- Spreads the loads of a drone's front landing leg into the hull. The belly skin alone, 1.8 mm of plastic, would tear.
- Datum: centre of the leg's seat; x across, y aft.
- Leg bolts: four M6 at x = ±42, y = ±22, each in a bonded tee nut with an 8 mm hole and a 19 mm flange.
- Bay: firewall face at y = -103, frame face at y = 45, longerons' inner faces at x = ±80.
- Two upright webs, 9 thick, stand on it at x = ±58. Each has two feet, 26 long, at y = ±22.
- A drain hole in the belly at x = 0, y = -72 must stay open.
- Worst landing: 1,900 N upward and 600 N fore and aft, at feet 335 mm below. The drag alone pulls up to 1.3 kN on one bolt, and the leg's bending pries at the bolts besides.
- Damp; 30 a year.

A bolt's pull must end in wood, not in skin. Birch plywood 9 mm thick, laser-cut and varnished, does this: under a 19 mm flange the drag's 1.3 kN makes about 6 MPa. The prying is left to a drop test.

The plate fills the whole bay, 159.7 by 147.7 mm, with 0.15 mm for glue at each edge. Firewall, frame and both longerons therefore all share the load, and the belly below is glued over a wide area.

The pitching moment would bend a flat plate, so it goes into the webs. Their feet drop into four slots of 9.3 by 26.3 mm, level with the bolt rows, which keeps the path from bolt to web short. The flanges still clear the webs by nearly 2 mm.

A rounded window, 80 by 36 mm, lets water reach the drain.

CAD program (build123d, mm):

```python
"""Front leg plate. z = 0 is its underside, 1.95 mm above the leg's seat: the belly skin and its glue lie between."""

from build123d import *

BOND = 0.15
PLY = 6
THICK_PLY = 9
FIREWALL_Y = -660
SADDLE_Y = -280
AFT_Y = 75
DRAIN_Y = (-620, -360, 590, 717)
FRAME_Y = (-503, SADDLE_Y - 3, AFT_Y - PLY, 609, 657, 1097)  # front faces
KEEL = 12
KEEL_X = 86
LEG_Y = (-548, 660)
LEG_BOLTS = [(x, y) for x in (-42, 42) for y in (-22, 22)]
TEE_HOLE = 8
LEG_FRAME_Y = 705
LEG_BAYS = [(FIREWALL_Y + THICK_PLY, FRAME_Y[0]), (FRAME_Y[3] + PLY, LEG_FRAME_Y)]
WEB_X = 58
WEB_TENON, WEB_TENON_Z, WEB_FOOT = 40, 369, 26  # the tenons at its ends, and those in the plate
PLATE_WINDOW = (80, 36, 12)
CUT = Mode.SUBTRACT


def web_mortises(z=WEB_TENON_Z, height=WEB_TENON):
    with Locations((WEB_X, z), (-WEB_X, z)):
        Rectangle(THICK_PLY + 2 * BOND, height + 2 * BOND, mode=CUT)


LEG_ROWS = sorted({y for _, y in LEG_BOLTS})
k = 0

y0, y1 = (y - LEG_Y[k] for y in LEG_BAYS[k])
with BuildPart() as plate:
    with BuildSketch():
        with Locations((0, (y0 + y1) / 2)):
            Rectangle(2 * (KEEL_X - BOND) - KEEL, y1 - y0 - 2 * BOND)
        with Locations(*LEG_BOLTS):
            Circle(TEE_HOLE / 2, mode=CUT)
        for y in LEG_ROWS:
            web_mortises(y, WEB_FOOT)
        if k == 0:
            with Locations((0, DRAIN_Y[0] - LEG_Y[0])):
                RectangleRounded(*PLATE_WINDOW, mode=CUT)
    extrude(amount=THICK_PLY)

result = plate.part
```
